A vacuum gripper's hollow aluminium body holds too much air to empty quickly. This part fills the space and still lets the valves breathe.

Heights are from the body's underside, widths from its centreline.
- Chamber: floor at 3.7 mm; 108.6 mm wide up to 39.5 mm; the middle 64 mm rises to 47.2 mm.
- Floor ridges 8.4 mm wide, tops at 8.2 mm, at 0, ±20, ±40 and ±47 mm. Root radii 2.5 mm.
- Valve throats open upward from the ridges at 0, ±20 and ±40 mm along the whole length. Together they pass up to 810 l/min (free air) at -0.25 bar toward one end.
- Length between a nut at that end and the cover's stops: 679.7 mm.
- Floor and roof each bow inward 0.3 mm at -0.8 bar.
- Displace at least 2 litres, at little mass.
- It goes in from the end. 400 a year.

The part has to displace air, so the foam must be closed-cell; open cells would only store it. The insert is milled from rigid PVC foam of 80 kg/m³ and weighs about 0.19 kg. Its length of 678.5 mm leaves about 1.2 mm of end play.

That play is too small for PE foam, which is light and comes as a profile. At -0.8 bar the air shut in its cells swells it: even at a modulus of 5 MPa, high for PE foam, by 0.08 x (1 - 2 x 0.3) / 5 = 0.64%, or 4.3 mm in length. The PVC foam, at about 80 MPa, grows 0.3 mm.

The section follows the chamber with 0.8 mm of play at the sides and top. Floor and roof close in by 0.6 mm together, which leaves 0.2 mm: enough for the rigid foam, but PE foam would grow 0.27 mm in height and be pinched. It stands on four feet, 10 mm wide, between the valve ridges. Their 2.5 mm radii clear the ridges' roots.

Over each valve row runs a stepped groove, 10 mm wide up to 14.5 mm and 5 mm wide up to 18.5 mm. Above the ridge that leaves 10 x 6.3 + 5 x 4 = 83 mm², or 415 mm² for five rows. At full flow, 18 l/s of thinned air moves at about 43 m/s, a speed head of about 0.01 bar. The section of about 3,500 mm² displaces 2.4 litres.

CAD program (CadQuery, mm):

```python
"""Insert, milled from rigid closed-cell PVC foam of 80 kg/m3."""

import cadquery as cq

HEIGHT = 49.7
WALL = 2.5  # roof and slot floors
CORNER_R = 0.5
SLOT_Y = 45
SLOT_DEPTH = 7.7
CHAMBER_WIDTH, VAULT_WIDTH, FLOOR_Z = 108.6, 64, 3.7  # the body's chamber: its widths, and the height of its floor
ROOT_R = 2.5
RIDGE_Z = 8.2
SHOULDER_Z = HEIGHT - SLOT_DEPTH - WALL
PITCH = 36
ROW_PITCH = 20
ROW_SHIFT = tuple(k * PITCH / 4 for k in (2, 1, 0, 3, 2))
INSERT_L = 678.5
INSERT_PLAY = 0.8
DUCTS = ((10, 14.5), (5, 18.5))  # width and top of the stepped groove over each valve ridge
ROW_Y = [(row - (len(ROW_SHIFT) - 1) / 2) * ROW_PITCH for row in range(len(ROW_SHIFT))]


def bars(width, bottom, top, rows=(0,)):
    return (
        cq.Workplane("YZ")
        .pushPoints([(y, (bottom + top) / 2) for y in rows])
        .rect(width, top - bottom)
        .extrude(INSERT_L)
    )


def is_blunt(edge):
    c = edge.Center()
    foot = c.z < FLOOR_Z + 0.1
    shoulder = abs(c.y) > SLOT_Y and c.z > SHOULDER_Z - INSERT_PLAY - 0.1
    return foot or shoulder


foam = (
    bars(2 * ROW_Y[-1], FLOOR_Z, SHOULDER_Z - INSERT_PLAY)
    .union(bars(VAULT_WIDTH - 2 * INSERT_PLAY, FLOOR_Z, HEIGHT - WALL - INSERT_PLAY))
    .union(bars(CHAMBER_WIDTH - 2 * INSERT_PLAY, RIDGE_Z + INSERT_PLAY, SHOULDER_Z - INSERT_PLAY))
)
for width, top in DUCTS:
    foam = foam.cut(bars(width, 0, top, ROW_Y))

foam = foam.edges("|X").filter(lambda e: not is_blunt(e)).fillet(2 * CORNER_R)
foam = foam.edges("|X").filter(is_blunt).fillet(ROOT_R)

result = foam
```
